- A camera is strapped to a gimbal's tray with hook-and-loop tape. This piece lets the strap cross the camera's front without covering the lens, and stops the strap slipping off.
- Lens rim: 22 mm across. The plate's opening goes round it.
- Camera front: 59 × 41 mm. The plate stays within it.
- Strap: 20 mm wide, 0.8 mm thick. One end is sewn round the plate, the other is threaded through by the user each time and folded back on itself. Hook tape is sewn to this free end, which is 1.6 mm thick where the two overlap.
- Pull: up to 20 N by hand.
- Sharp edges would cut the strap.
- Volume 1,500 a year, used outdoors.

It is a flat buckle with a hole in it, so I cut it by laser from 1.5 mm 5052-H32 sheet. It measures 38 × 30 mm.

The round opening is 24 mm, 1 mm clear of the lens rim all round. On each side is a slot 22 mm long and 2.2 mm wide, so the 20 mm strap goes through easily, even where the hook tape makes it 1.6 mm thick. The slots sit close to the opening, with 1.7 mm of metal between, to keep the plate short.

The strap pulls on the outer bars, which are 3.1 mm wide. The free end folds back round its bar, so a pull of 20 N can load that bar with 40 N. With this spread over 22 mm and pulling square to the plate, the bar sees about 95 MPa, half of the 190 MPa or so at which 5052-H32 yields. The corners are rounded, and the plate is tumbled before anodising so that no edge cuts the strap.

The model, in CadQuery:

```python
"""Lens plate."""

import math
import cadquery as cq

LENS_PLATE_T, LENS_PLATE_L, LENS_PLATE_W, LENS_HOLE = 1.5, 38, 30, 24
LENS_BODY_L, LENS_TAB_W, LENS_CORNER_R, LENS_NOTCH_R = 28, 26, 2, 0.8
LENS_SLOT_X, LENS_SLOT_L, LENS_SLOT_W = 14.8, 22, 2.2

body = (
    cq.Workplane("XY")
    .rect(LENS_BODY_L, LENS_PLATE_W)
    .extrude(LENS_PLATE_T)
    .edges("|Z")
    .fillet(LENS_NOTCH_R)
)
tabs = (
    cq.Workplane("XY")
    .rect(LENS_PLATE_L, LENS_TAB_W)
    .extrude(LENS_PLATE_T)
    .edges("|Z")
    .fillet(LENS_CORNER_R)
)

plate = (
    body.union(tabs)
    .edges("|Z")
    .filter(
        lambda e: math.isclose(abs(e.Center().x), LENS_BODY_L / 2, abs_tol=1e-4)
        and math.isclose(abs(e.Center().y), LENS_TAB_W / 2, abs_tol=1e-4)
    )
    .fillet(LENS_NOTCH_R)
    .faces(">Z")
    .workplane(origin=(0, 0, LENS_PLATE_T))
    .hole(LENS_HOLE)
    .faces(">Z")
    .workplane(origin=(0, 0, LENS_PLATE_T))
    .pushPoints([(-LENS_SLOT_X, 0), (LENS_SLOT_X, 0)])
    .slot2D(LENS_SLOT_L, LENS_SLOT_W, 90)
    .cutThruAll()
)

result = plate
```
